- Carries one end of a chain-drive layshaft in a combat robot. Each of the two shafts needs a housing at both ends: four a year.
- Bearing: self-aligning, 15 × 35 × 14 mm, with its own seals.
- Plates: one end sits on 4 mm steel, the other on 6 mm aluminium. The same housing should suit both, entering the plate from the chain side.
- A round hole in the plate locates it; screws come from the plate's far side.
- Room: the nearest chain runs 10 mm from the plate's face.
- Load: about 0.74 kN across the shaft at peak wheel torque.
- The bearing needs about 0.5 mm of end float, and must not pass out through the plate.
- Shocks and dust; bearings are replaced in the pits.

The 14 mm bearing is deeper than the 10 mm in front of the plate, so it has to sink into it. I turn the housing from 6061-T6 with a flange 72 mm across and 8 mm thick, and a 44 mm spigot 9 mm long that goes through either plate and locates the shaft. The chain keeps 2 mm of clearance.

The seat is 35.02 mm across and 14 mm deep, partly in the flange and partly in the spigot, where 4.5 mm of wall remains round it. A 3 mm lip with a 30 mm hole stops the bearing at the far side. The seat is a sliding fit, so the outer ring can take up the end float and comes out by hand.

Three M6 threads on a 60 mm circle take screws from behind the plate, so no heads face the chain. Seat and flange are turned in one chucking, the spigot in a second. The load is small; stiffness and fit decide the sizes.

CAD program (CadQuery, mm):

```python
"""Bearing housing."""

import cadquery as cq

LEAD_IN = 0.5
LAY_BEARING_D = 35
LAY_BEARING_W = 14
LAY_SEAT = LAY_BEARING_D + 0.02
HOUSING_D, HOUSING_T, HOUSING_SPIGOT_D, HOUSING_SPIGOT_L, HOUSING_LIP_D, HOUSING_PCD = 72, 8, 44, 9, 30, 60


def half_section(*steps):
    """The section that is revolved about z, from (diameter, z) corners."""
    return cq.Workplane("XZ").polyline([(d / 2, z) for d, z in steps]).close()


floor = HOUSING_T - LAY_BEARING_W
housing = half_section(
    (HOUSING_LIP_D, -HOUSING_SPIGOT_L), (HOUSING_SPIGOT_D, -HOUSING_SPIGOT_L), (HOUSING_SPIGOT_D, 0), (HOUSING_D, 0), (HOUSING_D, HOUSING_T),
    (LAY_SEAT, HOUSING_T), (LAY_SEAT, floor), (HOUSING_LIP_D, floor),
).revolve(360, (0, 0), (0, 1))
housing = housing.faces(">Z").edges().chamfer(LEAD_IN)
housing = housing.faces("<Z").edges(cq.selectors.RadiusNthSelector(-1)).chamfer(LEAD_IN)
housing = (
    housing.faces(">Z").workplane(origin=(0, 0, HOUSING_T))
    .polarArray(HOUSING_PCD / 2, 0, 360, 3)
    .hole(6)  # tapped M6
)

result = housing
```
